- Chest shell of a child-sized robot; it presents screen, camera and a belly light.
- Millimetres: y rearward from the neck's axis, z from the floor.
- Rear shell: meets at y 0, with a 2 high lip; 2.9 screws at (±40, −26, 511).
- Frame: M4 standoffs end at (±70, −50, 752); 20 square posts enter from below at x ±70.
- Screen: 165×100×6, visible 154×86, face centre (0, −89, 696), leaning back 21°. Its clamp screws at (±45, −62, 753) and (±45, −97, 639).
- Camera: 8 barrel, z 751, looking up 35°; microphones, 6 across, x ±15.
- Belly light, z 581: oval trim 64×54×1.5, lens 38×32; board screws (±27, −102).
- Arms: 15 spigots at z 730; shoulder caps begin at x ±98.3.
- Hips z 490, collar z 776; the collar's bowl, which hangs in round the neck drive, needs ±67 by 56 forward.
- Wiped clean, touched by children. 2,000 yearly.

The screen decides the shape. The chest slopes back 21° to carry it, and its front is 113 mm deep just below the glass. I mould the shell in ABS with 2.5 mm walls, drawn straight forward.

The panel is bonded from behind against a seat 3 mm under the skin. The window is 161 × 92 mm, so it shows the whole picture and still leaves a rim of 2 mm at the sides and 4 mm above and below.

The camera sits on a slanted pad that sets its 35°, with a pocket for a microphone on each side, all behind one sunk oval. The belly's trim lies in a recess of its own.

Plain bosses take the tapping screws. The two frame fixings hold the chest on the frame, so they get 9 mm bosses with M4 metal inserts. At x ±98 the sides stop just short of the shoulder caps. Arms, posts and neck pass through notches in the rim, which need no slides, and a rebate receives the rear shell's lip.

CAD program (FreeCAD, mm):

```python
"""Torso front."""

import math
import FreeCAD as App
import Part
from FreeCAD import Vector

X, Y, Z = Vector(1, 0, 0), Vector(0, 1, 0), Vector(0, 0, 1)
SIDES = (1, -1)  # the robot's left, then its right
WALL, GAP = 2.5, 0.2
SHELL_DRAFT, BOSS_DRAFT = 1.5, 0.6
CORNER_R = WALL / 2
SHUT_LEAN = 4
BOSS_D, PILOT_D = 5.8, 2.3  # for 2.9 mm thread-forming screws
LAP_LAND = 1.2
LAP_HIGH = 2
BOND = 0.1
BASE_HALF = 159
LEG_X = 70
HIP_Z = 490
TUBE = 20
TORSO_TOP = 776
TORSO_EDGE = 7
TOP_SLOPE = 0.2
CHEST = [(533, 31, 101, 0.6, 14, 0.02), (550, 47, 108, 0.6, 14, 0), (578, 72, 112, 0.6, 14, 0), (604, 94, 113, 0.6, 14, 0), (622, 98, 113, 0.6, 13, 0), (638, 98, 112.6, 0.6, 13, 0),
         (656, 98, 107.6, 0.6, 13, 0), (696, 98, 92.3, 0.6, 13, 0), (736, 98, 77, 0.6, 13, 0), (752, 98, 73.5, 0.6, 14, -0.05), (TORSO_TOP, 98, 72.5, 0.6, 16, -TOP_SLOPE)]
WAIST = [(HIP_Z, 104, 47, 0.92, 0, 0.02), (520, 103, 48, 0.9, 0, 0), (560, 99, 50, 0.88, 0, 0), (604, 94, 52, 0.85, 0, 0), (640, 86, 52, 0.85, 0, 0)]
SCREEN_AT, SCREEN_TILT, WINDOW, SCREEN, SCREEN_SEAT = Vector(0, -91.9, 697), 21, (161, 92), (165, 100, 6), 3  # 7 inch panel
SCREEN_SCREW_X = 45
SCREEN_TABS = [(-62, 753), (-97, 639)]
CAMERA_Z = 751
MIC_X = 15
MIC_D = 6
MIC_SUNK = 2
SOUND_HOLE = 1.8
CAMERA_SEAT = -69.5
CAMERA_OVAL, CAMERA_OVAL_Y = (28, 5), -72.8  # the sunk field round camera and microphones
CAMERA, CAMERA_LONG, CAMERA_Y, CAMERA_TILT, CAMERA_HOLE = (14, 8.6, 1.2), 3.6, -70, 35, 9.2  # it looks up at its user's face
BELLY_Z, BELLY_Y, BELLY, BELLY_RIM, BELLY_LENS, BELLY_THICK = 581, -114.5, (32, 27), (41, 35), (19, 16), 1.5
BELLY_HOLES = 54
BELLY_BOARD_Y = -102
TORSO_SCREWS = [Vector(s * 40, -26, 511) for s in SIDES]
STAY_Z = 752
STAY_LONG = 40
INSERT = (4, 5, 8)
INSERT_BOSS = 9
NECK_HOLE = (70, 60)
HEAD_Z = 838
SHOULDER = Vector(132, 0, 730)
SPIGOT_D = 15
TORSO_LAPS = [(88, 110, (498, 570)), (88, 110, (640, 716)), (88, 110, (744, 764)), (15, 52, (485, 500))]


def slope(degrees):
    return math.tan(math.radians(degrees))


def bezier(*poles):
    curve = Part.BezierCurve()
    curve.setPoles(list(poles))
    return curve.toShape()


def arch(z, half, height, full, corner, tilt, foot, draft):
    """The edges of an arch that reaches forward; the last one runs along its foot."""
    lean = min(draft * height, 0.6 * half)
    at = lambda x, y: Vector(-x, -y, z + tilt * y)
    sides = []
    for way in (1, -1):
        root, knee = at(-way * half, foot), at(way * (lean - half), height)
        a = knee + (root - knee) * (corner / height) if corner else root
        b = at(way * (lean + corner - half) if corner else 0, height)
        sides.append((root, a, a + (knee - a) * full, b + (knee - b) * full, b))
    (root0, a0, p0, q0, b0), (root1, a1, p1, q1, b1) = sides
    top = [bezier(a0, p0, q0, b0), bezier(b1, q1, p1, a1)]
    if corner:
        top = [Part.makeLine(root0, a0), top[0], Part.makeLine(b0, b1), top[1], Part.makeLine(a1, root1)]
    return [*top, Part.makeLine(root1, root0)]


def even(rows, count):
    """Rows on curves that pass through the given ones and never overshoot them, closer together where the outline turns."""
    steps = [math.hypot(b[0] - a[0], max(abs(v - u) for u, v in zip(a[1:3], b[1:3]))) for a, b in zip(rows, rows[1:])]
    rates = [[(v - u) / h for u, v in zip(a, b)] for a, b, h in zip(rows, rows[1:], steps)]
    slopes = [rates[0], *([2 * p * q / (p + q) if p * q > 0 else 0 for p, q in zip(a, b)] for a, b in zip(rates, rates[1:])), rates[-1]]
    marks, out = [0], []
    for h in steps:
        marks.append(marks[-1] + h ** 0.7)
    for i in range(count):
        s = i * marks[-1] / (count - 1)
        k = min(sum(m <= s for m in marks), len(steps)) - 1
        t, h = (s - marks[k]) / (marks[k + 1] - marks[k]), steps[k]
        out.append([(1 + 2 * t) * (1 - t) ** 2 * a + t * (1 - t) ** 2 * h * p + t * t * (3 - 2 * t) * b + t * t * (t - 1) * h * q for a, b, p, q in zip(rows[k], rows[k + 1], slopes[k], slopes[k + 1])])
    return out


def thinned(rows, wall):
    """The rows of the room inside: sizes 1 and 2 each shrink by the wall, and by more where they slope."""
    near = [(rows[max(k - 1, 0)], rows[min(k + 1, len(rows) - 1)]) for k in range(len(rows))]
    return [[r[0], *(r[i] - wall * math.hypot(1, (b[i] - a[i]) / (b[0] - a[0])) for i in (1, 2)), *r[3:]] for r, (a, b) in zip(rows, near)]


def closing(row, depth):
    """Rows that close an end over depth: flat, with an edge of that radius."""
    z, half, height, full, corner, tilt = row
    out = []
    for turn in (12, 50, 90):
        f, along = math.sin(math.radians(turn)), z + depth * (1 - math.cos(math.radians(turn)))
        edge = abs(depth) * (1 - f)
        out.append([along, half - edge, height - edge, full, corner and max(corner - edge / 2, 2), tilt])
    return out


def half_body(rows, wall, start, end, count):
    """The solid under the arches. With wall: the room inside it, which runs 1 past y = 0 and past an open end.
    start, end: the edge radius that closes that end; None leaves it square and open."""
    rows = [list(r) for r in rows]
    if wall:
        rows = [[*r[:4], r[4] and r[4] - wall, r[5]] for r in thinned(rows, wall)]
    for way, radius in ((1, start), (-1, end)):
        first, *rest = rows[::way]
        first[0] += way * (wall if radius else -bool(wall))
        rows = ((closing(first, way * (radius - wall)) if radius else [first]) + rest)[::way]
    foot = -int(bool(wall))
    loft = Part.makeLoft([Part.Wire(arch(*r, foot, slope(SHELL_DRAFT))) for r in even(rows, count)], True, False, False, 8)
    # a true plane for the face along the feet
    base = min(loft.Faces, key=lambda f: max(abs(v.Y + foot) for v in f.Vertexes))
    flat = Part.makeFace([base.OuterWire], "Part::FaceMakerBullseye").Faces[0]
    if flat.normalAt(0, 0).y < 0:
        flat.reverse()
    return Part.Solid(Part.Shell([f for f in loft.Faces if not f.isSame(base)] + [flat]))


def block(x, y, z):
    """A box between these pairs of coordinates."""
    return Part.makeBox(*(abs(b - a) for a, b in (x, y, z)), Vector(min(x), min(y), min(z)))


def rod(at, way, d, length, draft=0.0):
    """A round bar from a point; with draft it grows along its way."""
    if draft:
        return Part.makeCone(d / 2, d / 2 + length * slope(draft), length, at, way)
    return Part.makeCylinder(d / 2, length, at, way)


def rectangle(at, wide, high, up=Z):
    """A rectangle round a point, wide along x and high along up."""
    a, b = X * (wide / 2), up * (high / 2)
    return Part.makePolygon([at - a - b, at + a - b, at + a + b, at - a + b, at - a - b])


def oval_pad(y, z, sizes, high, less=0.0):
    """An elliptic block along y, whose half axes are less at its far end."""
    wires = []
    for h, k in ((0, 0), (high, less)):
        at = Vector(0, y + h, z)
        wires.append(Part.Wire(Part.Ellipse(at + X * (sizes[0] - k), at + Z * (sizes[1] - k), at).toShape()))
    return Part.makeLoft(wires, True, True)


def reach(body, at):
    """How far it is forward from a point to the last face of a body."""
    inside = Part.makeLine(at, at - Y * 300).common(body)
    return max(at.y - v.Y for v in inside.Vertexes)


def boss(room, at, d=BOSS_D, pilot=PILOT_D):
    """A screw boss from its tip to the wall: what is added, and its pilot hole."""
    deep = reach(room, at)
    return [rod(at, -Y, d, deep + 8, BOSS_DRAFT)], [rod(at + Y * 0.5, -Y, pilot, deep + 0.9, -BOSS_DRAFT)]


def middle(edge):
    return edge.valueAt((edge.FirstParameter + edge.LastParameter) / 2)


def off_seam(edge):
    return abs(middle(edge).y) > WALL


def new_edges(body, old):
    """The edges of a body off the seam that lie on none of the old ones."""
    old = Part.Compound(old)
    return [e for e in body.Edges if not e.Degenerated and off_seam(e) and Part.Vertex(middle(e)).distToShape(old)[0] > 0.01]


def round_end(body, way, radius=CORNER_R):
    """A body whose last face in that way has its edges rounded."""
    flat = [f for f in body.Faces if isinstance(f.Surface, Part.Plane)]
    last = max(flat, key=lambda f: f.CenterOfMass.dot(way))
    return body.makeFillet(radius, [e for e in last.Edges if off_seam(e)])


def over_torso(gap):
    """All that lies more than gap above the torso's top."""
    z = TORSO_TOP + gap
    points = [(-120, z - 120 * TOP_SLOPE), (10, z + 10 * TOP_SLOPE), (10, HEAD_Z), (-120, HEAD_Z)]
    outline = Part.makePolygon([Vector(-BASE_HALF, y, h) for y, h in points + points[:1]])
    return Part.Face(outline).extrude(X * (2 * BASE_HALF))


def front_skin(wall=0.0):
    belly = oval_pad(BELLY_Y + 12 + 1.4 * wall, BELLY_Z, [size - 0.4 * wall for size in BELLY_RIM], -12, 6.5)
    if wall == WALL:
        belly = round_end(belly, -Y)
    skin = half_body(CHEST, wall, TORSO_EDGE, TORSO_EDGE, 36)
    for body in (half_body(WAIST, wall, 4, None, 16), belly):
        old = skin.Edges + body.Edges
        skin = skin.fuse(body).removeSplitter().Solids[0]
        if not wall:
            skin = skin.makeFillet(CORNER_R, new_edges(skin, old))
    if wall:
        old = skin.Edges
        skin = skin.cut(over_torso(-wall - GAP)).Solids[0]
    if wall == WALL:
        skin = skin.makeFillet(CORNER_R, new_edges(skin, old))
    return skin


def torso_notches():
    """The openings for uprights, shoulders and neck."""
    half, front = NECK_HOLE
    z = TORSO_TOP - 22
    bends = arch(z, half, front, 0.64, 0, 0, 0, slope(SHUT_LEAN))[:-1]
    back = Part.makePolygon([Vector(-half, 0, z), Vector(-half, 10, z), Vector(half, 10, z), Vector(half, 0, z)])
    neck = Part.Face(Part.Wire([*bends, *back.Edges])).extrude(Z * 30).common(over_torso(-4.5))
    shoulders = [rod(Vector(s * (LEG_X + 20), 0, SHOULDER.z), X * s, SPIGOT_D + 1.5, 20) for s in SIDES]
    wide, high, deep = TUBE + 3.5, 11, TUBE / 2 + 0.5
    less = 2 * deep * slope(3)
    legs = []
    for s in SIDES:
        at = Vector(s * LEG_X, 0, HIP_Z + 1)
        legs.append(Part.makeLoft([rectangle(at, wide, high), rectangle(at - Y * deep, wide - less, high - less)], True, True))
    return [neck, *shoulders, *legs]


def tilted(degrees):
    """The way forward, tilted up."""
    return Vector(0, -math.cos(math.radians(degrees)), math.sin(math.radians(degrees)))


def through_screen(wide, high, depth, long, draft):
    """A rectangle at a depth under the skin in front of the screen, drawn out to the front; it widens by its draft."""
    way = tilted(SCREEN_TILT)
    at, up, grow = SCREEN_AT - way * depth, Vector(0, way.z, -way.y), long * slope(draft)
    return Part.makeLoft([rectangle(at, wide, high, up), rectangle(at - Y * long, wide + 2 * grow, high + 2 * grow, up)], True, True)


def camera_seat():
    """The pad behind the sunk field, with a slanted seat for the camera and pockets for the microphones."""
    (wide, high), half = (size + 1 for size in CAMERA_OVAL), CAMERA[0] / 2
    way = tilted(CAMERA_TILT)
    ahead = Part.makeCylinder(60, 60, Vector(0, CAMERA_Y, CAMERA_Z) - way * (CAMERA_LONG / 2), way)  # from the front of its board
    field = block((-wide, wide), (CAMERA_SEAT, CAMERA_SEAT - 6), (CAMERA_Z - high, CAMERA_Z + high))
    cheeks = block((-half, half), (CAMERA_SEAT - 1, CAMERA_SEAT + WALL), (CAMERA_Z - high, CAMERA_Z + WALL)).common(ahead)
    notch = block((-half - GAP, half + GAP), (CAMERA_SEAT - 3, CAMERA_SEAT + 1), (CAMERA_Z - high, CAMERA_Z)).cut(ahead)
    holes = [rod(Vector(x, CAMERA_SEAT + 4, CAMERA_Z), -Y, d, 12, -BOSS_DRAFT) for x, d in ((0, CAMERA_HOLE), (MIC_X, SOUND_HOLE), (-MIC_X, SOUND_HOLE))]
    return [field, cheeks], [notch, *holes, *(rod(Vector(s * MIC_X, CAMERA_SEAT, CAMERA_Z), -Y, MIC_D + BOND, MIC_SUNK) for s in SIDES)]


def torso_rebate(land=LAP_LAND):
    """What is taken out of the shell's rim, for the other shell's lip."""
    skin, play, out = front_skin(land), 2 * GAP, []
    for a, b, (low, top) in TORSO_LAPS:
        for s in SIDES:
            zone = Part.Face(rectangle(Vector(s * (a + b) / 2, 0, (low + top) / 2), b - a + 2 * play, top - low + 2 * play))
            out += [face.translated(Y * 0.5).extrude(-Y * (LAP_HIGH + GAP + 0.5)) for face in skin.common(zone).Faces]
    return out


STAYS = [Vector(s * LEG_X, -TUBE / 2 - STAY_LONG, STAY_Z) for s in SIDES]

room = round_end(front_skin(WALL), -Z)
seat = ([through_screen(SCREEN[0] + 2, SCREEN[1] + 2, SCREEN_SEAT, 6, 2)], [through_screen(*WINDOW, SCREEN_SEAT + 0.1, 10, 8)])
bosses = [boss(room, at) for at in TORSO_SCREWS] + [boss(room, at, INSERT_BOSS, INSERT[1]) for at in STAYS]
bosses += [boss(room, Vector(s * SCREEN_SCREW_X, y, z)) for y, z in SCREEN_TABS for s in SIDES]
bosses += [boss(room, Vector(s * BELLY_HOLES / 2, BELLY_BOARD_Y, BELLY_Z)) for s in SIDES]

# the bosses and seats end in the wall
features = [seat, camera_seat(), *bosses]
added, bored = [a for f in features for a in f[0]], [b for f in features for b in f[1]]
hollow = room.fuse(torso_rebate()).removeSplitter().cut(added)
front = front_skin().cut(hollow).cut(bored)
front = front.cut(oval_pad(CAMERA_OVAL_Y, CAMERA_Z, CAMERA_OVAL, -4, -0.5))
front = front.cut([rod(at, -Y, *INSERT[1:]) for at in STAYS])
front = front.cut(oval_pad(BELLY_Y - 1, BELLY_Z, [size + GAP for size in BELLY], BELLY_THICK + 1))
front = front.cut(oval_pad(BELLY_Y, BELLY_Z, [size + 3 for size in BELLY_LENS], 5))
front = front.cut(torso_notches())

result = front.removeSplitter()
Part.show(result)
```
